- Covers the stepper motor at the end of a small linear slide beside a welding torch, and carries the slide's plug.
- Datum: the slide body's motor end (distances run away from it), its centreline, and its foot face as height 0.
- Slide: 45 mm wide, 52 high with its cover, to be continued flush.
- Motor plate: 42 mm wide, 6 thick, from height 1.7 to 47.3, against the body; M2.5 threads in both edges at 3 mm, heights 6.5 and 42.5.
- Motor with encoder: 28 mm square, ends at 47 mm.
- Plug holder on top: four M2.5 screws at 27.5 and 49.5 mm, 0 and 12 mm to one side; between them, at 38.5 and 6, a grommet for a 12 mm hole in 1.5 mm sheet.
- Screw heads on the rotor pass 55.3 mm from the datum.
- The motor's heat must get out; spatter comes from outside.
- 120 a year.

Heat must leave and spatter stay out, so this is a folded shell with narrow slots. I take 1.5 mm stainless: it suits the grommet, stands spatter, and gives the plug holder's M2.5 screws three turns of thread in the sheet itself, with no nuts inside.

One laser-cut blank folds into top, two sides, end and floor, with 1.5 mm inside radii. The plug holder's two far screw holes, at 49.5 mm, stop only 0.25 mm short of the end's bend, which would pull them out of round, so those two are drilled and tapped after folding. The end toward the body stays open, so the hood slides on over the wired motor. It is 45.3 mm wide outside and 42.3 inside: at 45 and 42 it would have no play on the 42 mm motor plate and could bind as it slides on. The 0.3 mm of play sets each side 0.15 mm proud of the slide, and the screws draw them in flush. At 54 mm long it leaves 5.5 mm behind the encoder and 1.3 mm to the screw heads on the rotor.

All vents are 3 mm wide at a 6 mm pitch. Four cross the top ahead of the plug holder's screws, and two rows of seven run up each side, so air can enter low and leave high. Four screws through the sides hold the hood.

The part in CadQuery (millimetres):

```python
"""Weave motor hood.

X runs along the slide from its middle: the body's motor end is at X = -48, and the hood runs on from there toward -X.
Y is measured from the centreline, Z up from the foot face.
"""

import cadquery as cq


def both_sides(*points):
    return [(side * x, y) for x, y in points for side in (1, -1)]


CLEARANCE = {2.5: 2.9, 3: 3.4, 4: 4.5, 5: 5.5, 6: 6.6}
SLIDE_HALF = 48
SLIDE_SIDE = 22.5
SLIDE_HEIGHT = 49
ARC_SIDE, WEAVE_SIDE = -1, 1  # the side that the rail is on
SCREW_Z = 24.5
LID_THICK = 3
MOTOR_PLATE = 6
MOTOR_SIDE_SCREWS = (18, -18)
HOOD_LENGTH, HOOD_THICK, HOOD_BEND = 54, 1.5, 1.5
HOOD_SIDE = SLIDE_SIDE + 0.15  # play to slide on over the motor plate; the screws draw the sides in
HOOD_TOP, HOOD_END = SLIDE_HEIGHT + LID_THICK, -SLIDE_HALF - HOOD_LENGTH
VENT_WIDTH, VENT_STEP, TOP_VENT_LENGTH, SIDE_VENT_LENGTH = 3, 6, 33, 16
TOP_VENTS = [(-53 - VENT_STEP * k, 0) for k in range(4)]
SIDE_VENTS = [(-58 - VENT_STEP * k, z) for k in range(7) for z in (15, 35)]
HOLDER_AT = {ARC_SIDE: (-90, 0, 0), WEAVE_SIDE: (-86.5, 6, -90)}  # X, Y, turn
GROMMET_HOLE = 12
HOLDER_SCREWS = both_sides((6, 11), (6, -11))
HOOD_SCREWS = [(-SLIDE_HALF - MOTOR_PLATE / 2, SCREW_Z + z) for z in MOTOR_SIDE_SCREWS]


def holder_place(side):
    x, y, turn = HOLDER_AT[side]
    return cq.Workplane("XY", origin=(x, y, HOOD_TOP)).transformed(rotate=(0, 0, turn))


def block(x, z, length, width, height):
    """A block from x and z up, centred across the hood."""
    return cq.Workplane("XY", origin=(x, 0, z)).box(length, width, height, centered=(False, True, False))


side = WEAVE_SIDE

t, outer = HOOD_THICK, HOOD_THICK + HOOD_BEND

# top and sides
across = (
    block(HOOD_END + outer, 0, HOOD_LENGTH - outer, 2 * HOOD_SIDE, HOOD_TOP)
    .edges("|X and >Z").fillet(outer)
    .cut(
        block(HOOD_END + outer, 0, HOOD_LENGTH - outer, 2 * (HOOD_SIDE - t), HOOD_TOP - t)
        .edges("|X and >Z").fillet(HOOD_BEND)
    )
)

# top, end and floor
along = (
    block(HOOD_END, 0, HOOD_LENGTH, 2 * (HOOD_SIDE - outer), HOOD_TOP)
    .edges("|Y and <X").fillet(outer)
    .cut(
        block(HOOD_END + t, t, HOOD_LENGTH - t, 2 * (HOOD_SIDE - outer), HOOD_TOP - 2 * t)
        .edges("|Y and <X").fillet(HOOD_BEND)
    )
)

# the sides run on to the end
side_ends = (
    cq.Workplane("XY", origin=(HOOD_END, 0, 0))
    .pushPoints([(0, y * (HOOD_SIDE - t / 2)) for y in (1, -1)])
    .box(outer, t, HOOD_TOP - outer - t, centered=(False, True, False))
)

hood = across.union(along).union(side_ends)

# vents
hood = hood.cut(
    cq.Workplane("XY", origin=(0, 0, HOOD_TOP))
    .pushPoints(TOP_VENTS)
    .slot2D(TOP_VENT_LENGTH, VENT_WIDTH, 90)
    .extrude(-t)
)
hood = hood.cut(
    cq.Workplane("XZ")
    .pushPoints(SIDE_VENTS)
    .slot2D(SIDE_VENT_LENGTH, VENT_WIDTH, 90)
    .extrude(HOOD_SIDE, both=True)
)

# screws into the motor plate
hood = hood.cut(
    cq.Workplane("XZ")
    .pushPoints(HOOD_SCREWS)
    .circle(CLEARANCE[2.5] / 2)
    .extrude(HOOD_SIDE, both=True)
)

# holder screws and grommet
hood = hood.cut(holder_place(side).pushPoints(HOLDER_SCREWS).circle(2.5 / 2).extrude(-t))
hood = hood.cut(holder_place(side).circle(GROMMET_HOLE / 2).extrude(-t))

result = hood
```
